A thin plastic cover with no bosses of its own is held to a steel tray by four of these, 1,200 a year in all. The cover's 3 mm wall leans inward by 9° as it rises; datum is the line where its inner face meets the tray's top. An M4 x 12 screw comes through the wall, square to it, its axis 10.3 mm above the tray at the wall's inner face, and an M5 x 16 screw comes up through the 6 mm tray. The load is the cover's weight and the push of a hand on its buttons; the cover is taken off now and then for service, so the threads must stand repeated use.

The piece needs two threads at nearly a right angle and a face that lies flat on the leaning wall. I saw it from 20 mm square 6061 aluminium bar: one end cut at 9°, the other square, 28 mm long. Drilling and tapping two holes finishes it, and tumbling removes the burrs.

The M4 thread starts square to the sloping end and is 12 mm deep, for the 9 mm of screw that passes the wall. Metal threads stand repeated removal, which plastic ones would not.

The M5 thread enters from below, 20 mm back from the datum. There it misses the tip of the M4 drilling by about 1 mm and still leaves 5.5 mm to the rear face. It is also 12 mm deep and takes 10 mm of screw. The 20 mm width gives the block a broad foot, so one screw holds it steady.

CAD program (CadQuery, mm):

```python
"""Screw block."""

import math
import cadquery as cq

G18 = 9.728  # G1/8 pipe thread, ISO 228
PITCH = {3: 0.5, 4: 0.7, 5: 0.8, 6: 1, 8: 1.25, 10: 1.5, 12: 1.75, G18: 0.907}
HOOD_WALL = 3
SIDE_LEAN = 9
BLOCK_L, BLOCK_W, BLOCK_IN, BLOCK_THREAD = 28, 20, 20, 12  # blocks on the tray take four screws through the side walls
COVER_SCREW_UP = 17
TRAY_T = 6


def tan(degrees):
    return math.tan(math.radians(degrees))


def tap_drill(d):
    return round(d - PITCH[d], 1)


LEAN_SIN, LEAN_COS = math.sin(math.radians(SIDE_LEAN)), math.cos(math.radians(SIDE_LEAN))
SCREW_Z = COVER_SCREW_UP * LEAN_COS - HOOD_WALL * LEAN_SIN - TRAY_T  # where the cover screw meets the leaning face
BLOCK_THREADS = {
    4: cq.Plane(origin=(0, SCREW_Z * tan(SIDE_LEAN), SCREW_Z), xDir=(1, 0, 0), normal=(0, -LEAN_COS, LEAN_SIN)),
    5: cq.Plane(origin=(0, BLOCK_IN, 0), xDir=(1, 0, 0), normal=(0, 0, -1)),
}


def tapped(d, depth):
    """A blind thread, drilled three pitches deeper."""
    drill = tap_drill(d)
    drill_depth = depth + 3 * PITCH[d]
    return (
        cq.Workplane("XZ")
        .polyline([
            (0, 0),
            (d / 2, 0),
            (d / 2, -depth),
            (drill / 2, -depth),
            (drill / 2, -drill_depth),
            (0, -drill_depth - 0.3 * drill),
        ])
        .close()
        .revolve(360, (0, 0, 0), (0, 1, 0))
    )


block = (
    cq.Workplane("YZ")
    .polyline([(0, 0), (BLOCK_L, 0), (BLOCK_L, BLOCK_W), (BLOCK_W * tan(SIDE_LEAN), BLOCK_W)])
    .close()
    .extrude(BLOCK_W / 2, both=True)
)
for d, place in BLOCK_THREADS.items():
    block = block.cut(cq.Workplane(obj=tapped(d, BLOCK_THREAD).val().moved(place.location)))

result = block
```
